The job is a cover plate for a drone's folding propeller: it closes the hub from above and holds the upper ends of the two blade pivots. Measure from the rotor's axis, in mm.

It lies on a post of 18 x 28 with 7 mm corners. Four M3 screws come down through it into the post at (±5, ±9.7). The pivots are shoulder screws with 6 mm ground shoulders at (±22, 0); 12 mm washers run against the plate's underside round them.

Each blade pulls outwards with 2.0 kN at 4,450 rpm, and just under half of that, 970 N, reaches the plate at each pivot. It flies in rain and dust. Since it spins, it must be symmetrical. We build 6,000 a year.

The two pulls oppose each other in the plane of the plate, so it works as a flat tie. It can be laser cut from 3.04 mm sheet.

At a pivot the bearing pressure is 970 / (6 x 3.04) = 53 MPa. Beside the hole the 18 mm wide end keeps 12 mm of metal, or 27 MPa. 7075-T6 leaves ample room for fatigue at both places.

The outline is a lozenge, 62 mm long. Its ends have a 9 mm radius, which gives the 12 mm washers a full face to run on, and its middle covers the post. Both axes are symmetrical, so the plate adds no imbalance.

A laser-cut edge is too rough for a ground shoulder, so the two pivot holes are reamed to 6 mm. This is done with the plate clamped on its own hub, and the two then stay a pair: reamed apart, their holes might not line up closely enough for the shoulders to enter both. The screw holes have clearance, at 3.4 mm, and leave the locating to the pivots. There is also an 8 mm hole in the centre. Tumbling takes off the burrs before the plate is anodised.

CAD program (CadQuery, mm):

```python
"""Hub plate."""

import math
import cadquery as cq

CLEAR = {2.5: 2.9, 3: 3.4, 4: 4.5, 5: 5.5}
SIDES = (1, -1)
HUB_SCREWS = [(x * 5, y * 9.7) for x in SIDES for y in SIDES]
BLADE_PIVOT = 22
HUB_PLATE = 3.04
HUB_END_R = 9
HUB_POST = (18, 28)
HUB_POST_R = 7
BOLT_SHOULDER = (6, 16)


def hub_outline():
    """A lozenge round the post and the two pivots."""
    corner = (HUB_POST[0] / 2 - HUB_POST_R, HUB_POST[1] / 2 - HUB_POST_R)
    run = BLADE_PIVOT - corner[0]
    lean = math.atan2(corner[1], run) - math.asin((HUB_END_R - HUB_POST_R) / math.hypot(corner[1], run))

    def on_post(angle):
        return corner[0] + HUB_POST_R * math.sin(angle), corner[1] + HUB_POST_R * math.cos(angle)

    near, mid, top = on_post(lean), on_post(lean / 2), on_post(0)
    far = (BLADE_PIVOT + HUB_END_R * math.sin(lean), HUB_END_R * math.cos(lean))
    end = BLADE_PIVOT + HUB_END_R
    return (
        cq.Workplane("XY")
        .moveTo(far[0], -far[1])
        .threePointArc((end, 0), far)
        .lineTo(*near)
        .threePointArc(mid, top)
        .lineTo(-top[0], top[1])
        .threePointArc((-mid[0], mid[1]), (-near[0], near[1]))
        .lineTo(-far[0], far[1])
        .threePointArc((-end, 0), (-far[0], -far[1]))
        .lineTo(-near[0], -near[1])
        .threePointArc((-mid[0], -mid[1]), (-top[0], -top[1]))
        .lineTo(top[0], -top[1])
        .threePointArc((mid[0], -mid[1]), (near[0], -near[1]))
        .close()
    )


machined = True

plate = (
    hub_outline()
    .extrude(HUB_PLATE)
    .faces(">Z")
    .workplane(origin=(0, 0, 0))
    .tag("top")
    .pushPoints(HUB_SCREWS)
    .hole(CLEAR[3])
    .workplaneFromTagged("top")
    .hole(8)
)
if machined:
    plate = (
        plate.workplaneFromTagged("top")
        .pushPoints([(x * BLADE_PIVOT, 0) for x in SIDES])
        .hole(BOLT_SHOULDER[0])
    )

result = plate
```
